Inside a helicopter's deck rail, where no spanner reaches, something must take the two M3 screws that hold the rail to a post. The rail is a box section, 12 mm wide and 27 mm high inside, and open at its ends, the nearer one 93 or 109 mm from the joint. The screws come through one side wall at mid-height, 12 mm apart along the rail, and reach 6.5 mm past its inner face. People lift the 12 kg machine by its rails, which puts about 30 N on each of the four joints. We need 240 a year.

Loose nuts would have to be held some 100 mm down a closed box. One plate with both threads can be pushed in from the end on a strip, which holds it until both screws have caught.

It is sawn from 5 x 20 mm flat bar of 6061, 22 mm long, then drilled and tapped; no other face needs work. Five millimetres give ten turns of M3 thread, ample for 30 N, and the screws come through by 1.5 mm.

The plate must not spin while the first screw is started. Its diagonal is √(20² + 22²) = 29.7 mm, more than the 27 mm inside the rail, so it jams after a small turn. The 20 mm height still leaves 7 mm of play for lining up the holes. Left loose, though, the plate stands 3.5 mm too low, and it can back away 7 mm across the rail, where the screw's 6.5 mm don't reach. So it goes in taped to the end of a 6 mm thick strip, which lifts it to the holes, backs it against the wall and is pulled off once both screws have caught. On the first screw alone the plate could still turn 13° before it jams, and the second hole would be 2.6 mm off.

CAD program (CadQuery, mm):

```python
"""Nut plate. It lies inside the deck rail, which runs along z here; x is the plate's thickness and y its height."""

import cadquery as cq

SIDES = (1, -1)
RAIL_BOLTS = 6
NUT_PLATE = (5, 20, 22)


def holes(body, d, depth, plane, points):
    """Holes from each point along a direction. At a thread's size they are tapped."""
    return body.cut(cq.Workplane(plane).pushPoints(points).circle(d / 2).extrude(depth))


result = holes(
    cq.Workplane("XY").box(*NUT_PLATE),
    3,
    NUT_PLATE[0],
    cq.Plane.named("YZ", origin=(-NUT_PLATE[0] / 2, 0, 0)),
    [(0, s * RAIL_BOLTS) for s in SIDES],
)
```
